We're missing the last double gear before a servo's output. It is the most heavily loaded one on a pin: 95 mN·m at stall, at up to 173 rpm unloaded.

Origin: axis of a fixed 1.5 mm steel pin, on the hub this gear rests on, z up. Teeth are 20°.
- Driver at x = +9.00: 10 teeth, module 0.4, shift +0.35, z = 3.55 to 6.75. Wanted ratio 3.5.
- Output wheel at x = −11.00: 34 teeth, module 0.5, shift −0.35, z = 0.05 to 4.05. Wanted ratio 3.4. Above it, the output's collar leaves 7.45 mm of radius from the pin.

The roof is at z = 7.0. A socket for the pin's top, 3.2 mm across, comes down to z = 5.85. The servo stalls whenever a wheel jams, between −10 and 60 °C. The gear is greased once, for life. Yearly quantity: 2,000.

Stall decides this gear. Ten teeth of module 0.5 have a 2.5 mm pitch radius, so they push with 95/2.5 = 38 N. I let them run 4.4 mm high, past the whole face of the output wheel, and shift them outward by 0.35 for thicker roots. Each root is one full round without a notch. About 1.25 mm remains between root and bore.

The upper wheel has 35 teeth of module 0.4 and is 2.3 mm thick. Its tip radius of 7.26 mm clears the output's collar by 0.19 mm, and it lies 0.35 mm above the output wheel.

The pin's socket reaches below the wheel's top, so a dish 9 mm wide and 1.1 mm deep makes room for it. The three gate scars lie in the dish too.

The gear is moulded in unfilled acetal, with both rows and the bore's pin in one half of the mould. Its strength in repeated stalls has to be tested.

The model, in CadQuery:

```python
"""Gear 3. The dish takes the top case's pin socket and the scars of the gates."""

from math import acos, cos, degrees, pi, radians, sin, tan
import cadquery as cq

STAGES = [(0.25, 11, 61), (0.3, 12, 48), (0.4, 10, 35), (0.5, 10, 34)]
PRESSURE_ANGLE = 20
SHIFT = 0.35  # pinions outward, wheels inward
TOOTH_DEPTH = 2.3  # in modules; the mating tips clear the round roots
BACKLASH = 0.05  # at each mesh, shared by the two gears
PIN_PLAY = 0.05  # of the gears on their pins; the moulds' bores, seats and journals are brought to size after the first shots, within 0.02
LEAD_IN = 0.3
PIN_D = 1.5
GEAR_BORE = PIN_D + PIN_PLAY
GEAR3_FACE = 2.3
GEAR3_H = 6.7
GEAR3_DISH_D = 9
GEAR3_DISH = 1.1


def polar(r, angle):
    return r * cos(radians(angle)), r * sin(radians(angle))


def mouth(d, size):
    """A 45 degree lead-in, to be cut at the bottom of a hole of diameter d."""
    return cq.Workplane(obj=cq.Solid.makeCone(d / 2 + size, d / 2, size))


def tip_radius(module, teeth, shift):
    return module * (teeth / 2 + 1 + shift)


def gear_outline(z, module, teeth, shift, phase=0.0):
    """Involute spur teeth; each root is one full round that runs into both flanks without a notch. At phase 0 a tooth points along +x."""
    alpha, pitch = radians(PRESSURE_ANGLE), 360 / teeth
    tip = tip_radius(module, teeth, shift)
    root = tip - TOOTH_DEPTH * module
    base = module * teeth / 2 * cos(alpha)

    def lean(r):
        return acos(min(base / r, 1))

    def half(r):
        return degrees((pi / 2 + 2 * shift * tan(alpha) - BACKLASH / module / 2) / teeth + tan(alpha) - alpha - tan(lean(r)) + lean(r))

    # the foot is where the root's round is tangent to the flank, at the base circle or above it
    foot = root
    for _ in range(4):
        gap = radians(pitch / 2 - half(foot))
        foot = max(base, root / (cos(gap) - sin(gap) * tan(pi / 4 - (gap + lean(foot)) / 2)))
    middle = 0.6 * foot + 0.4 * tip

    outline = cq.Workplane("XY", origin=(0, 0, z)).moveTo(*polar(foot, phase * pitch - half(foot)))
    for k in range(teeth):
        at = (k + phase) * pitch
        outline = (
            outline
            .threePointArc(polar(middle, at - half(middle)), polar(tip, at - half(tip)))
            .lineTo(*polar(tip, at + half(tip)))
            .threePointArc(polar(middle, at + half(middle)), polar(foot, at + half(foot)))
            .threePointArc(polar(root, at + pitch / 2), polar(foot, at + pitch - half(foot)))
        )
    return outline.close()


def pinion_outline(z, stage):
    module, teeth, _ = STAGES[stage]
    return gear_outline(z, module, teeth, SHIFT)


def wheel_outline(z, stage, phase=0.0):
    module, _, teeth = STAGES[stage]
    return gear_outline(z, module, teeth, -SHIFT, phase)


dish = cq.Workplane(
    obj=cq.Solid.makeCone(GEAR3_DISH_D / 2, GEAR3_DISH_D / 2 + LEAD_IN, GEAR3_DISH)
).translate((0, 0, GEAR3_H - GEAR3_DISH))

result = (
    pinion_outline(0, 3)
    .extrude(GEAR3_H - GEAR3_FACE)
    .union(wheel_outline(GEAR3_H - GEAR3_FACE, 2, phase=0.5).extrude(GEAR3_FACE))
    .cut(dish)
    .faces("<Z")
    .workplane(origin=(0, 0, 0))
    .hole(GEAR_BORE)
    .cut(mouth(GEAR_BORE, LEAD_IN))
)
```
